We need the bar that forms each side of a small router's base and lies flat on the bench. Measure from its rear end.

- Two cross members, 20 × 20 mm, butt against its inner face at 0 to 20 and 220 to 240 mm, level with it top and bottom.
- A 20 × 20 mm upright stands on top, from 6 to 26 mm.
- Brackets and a brace are held by M5 screws on the faces' middle lines: at 37.5 and 202.5 mm on the inner face, and at 43.5 and 106.5 mm on top.
- The brackets have locating tabs 5.8 mm wide and 1.2 mm high.

The assembler must be able to shift every screw along the bar to line up the guides. In a crash the upright passes on 127 N along the bar, acting 98 mm above its top. Indoor use, dry dust. 10,000 a year.

Screws that must slide along two faces call for slots, so I use an extruded 20 × 20 mm slot profile in 6063-T6, sawn to 240 mm and anodised. No hole is drilled, and either end can face the rear.

Each face has a slot 6.2 mm wide at the mouth, which guides the 5.8 mm bracket tabs. Behind 1.5 mm lips it widens to 11 mm, room for an M5 nut that drops in and turns a quarter. The slot is 6.1 mm deep.

The crash moment is 127 N × 98 mm = 12.4 N·m. Counting only the lips at top and bottom, the section modulus is about 340 mm³, so the stress is about 37 MPa. That is low for 6063-T6, even before the bench's support is counted.

The outer corners have a 1.5 mm radius. A 5 mm port runs through the core.

The model, in build123d:

```python
"""Side rail. It stands on its rear end, at z = 0; its length runs up z, round the middle of the section."""

import math
from build123d import *

PROFILE = 20  # 20 x 20 profile, slot 6
PROFILE_CORNER = 1.5
PROFILE_FILLET = 0.5
SLOT_OPEN, SLOT_WIDE, SLOT_LIP, SLOT_DEEP = 6.2, 11, 1.5, 6.1  # the hammer nuts have 0.3 of play between lips and flanks
PROFILE_WEB = 1.5
PORT_D = 5
RAIL_L = 240
HALF = PROFILE / 2
BOTH = (-1, 1)


def profile_section(cells):
    """A row of 20 mm cells with a T-slot in each outer face and a cavity between neighbours."""
    core = HALF - SLOT_DEEP
    web = PROFILE_WEB / math.sqrt(2)
    slot = [(SLOT_OPEN / 2, HALF + 1), (SLOT_OPEN / 2, HALF - SLOT_LIP), (SLOT_WIDE / 2, HALF - SLOT_LIP), (SLOT_WIDE / 2, SLOT_WIDE / 2 + web), (core - web, core)]
    slot = [(-u, v) for u, v in slot] + slot[::-1]
    neck = HALF - SLOT_WIDE / 2 - PROFILE_WEB
    cavity = [(HALF - core, core - web), (neck, HALF - neck - web), (neck, HALF - SLOT_LIP)]
    cavity += [(-u, v) for u, v in cavity[::-1]]
    cavity += [(-u, -v) for u, v in cavity]
    end = (cells - 1) * HALF
    with BuildSketch() as section:
        RectangleRounded(cells * PROFILE, PROFILE, PROFILE_CORNER)
        with GridLocations(PROFILE, 0, cells, 1):
            Polygon(*slot, align=None, mode=Mode.SUBTRACT)
            Polygon(*slot, align=None, rotation=180, mode=Mode.SUBTRACT)
        for side in BOTH:
            with Locations((side * end, 0)):
                Polygon(*slot, align=None, rotation=-90 * side, mode=Mode.SUBTRACT)
        if cells > 1:
            with GridLocations(PROFILE, 0, cells - 1, 1):
                Polygon(*cavity, align=None, mode=Mode.SUBTRACT)
        fillet([v for v in section.vertices() if abs(v.X) < end + HALF - 2 or abs(v.Y) < HALF - 2], PROFILE_FILLET)
        with GridLocations(PROFILE, 0, cells, 1):
            Circle(PORT_D / 2, mode=Mode.SUBTRACT)
    return section.sketch


cells = 1
length = RAIL_L

section = profile_section(cells)
with BuildPart() as bar:
    extrude(section, amount=length)

result = bar.part
```
